Two cam followers on a slide table sit too far from their rail if they are screwed straight to the table. Please set them at the right distance.

Each follower has an M4 stud and a 6 mm collar, and the middle of its roller is 3.5 mm from the collar's face. That middle has to stand 6.0 mm from the table's seat. The seat is a flat floor in an aluminium table, in a slot 9.5 mm wide, with an M4 thread whose mouth is chamfered to 4.4 mm. The roller is 8 mm in diameter and its near side lies 1 mm beyond the collar's face.

The stud is tightened to 1.5 N m. The design load on the roller is 184 N, square to the stud. The joint must not settle, because guide play depends on it. Indoor use, 5 to 60 °C; 4,000 pieces a year.

The gap to fill is 6.0 less 3.5, so 2.5 mm, and it must stay 2.5 mm. A plain steel sleeve under the collar is enough. It is turned, drilled and parted from free-cutting bar in one chucking, then blacked.

At 1.5 N m an M4 stud pulls with roughly 1.5 / (0.2 x 0.004) = 1.9 kN. Under the 6 mm collar that is about 125 MPa, which steel bears easily.

The aluminium seat is the softer side, so I make the sleeve 8 mm in diameter. Outside the chamfer it then bears on 35 mm², at 54 MPa. A sleeve no wider than the collar would press with more than 140 MPa and could settle. At 8 mm it still has room in the 9.5 mm slot.

The 4.1 mm bore keeps it nearly centred on the stud.

The part in OpenSCAD (millimetres):

```openscad
// Follower spacer.

$fn = 96;

COLLAR_UP = 4;
SEAT_UP = 6.5;
GEAR_W = SEAT_UP - COLLAR_UP;

d = 8;
bore = 4.1;
length = GEAR_W;

eps = 0.01;

module sleeve(d, bore, length) {
    difference() {
        cylinder(d = d, h = length);
        translate([0, 0, -eps])
            cylinder(d = bore, h = length + 2 * eps);
    }
}

sleeve(d, bore, length);
```
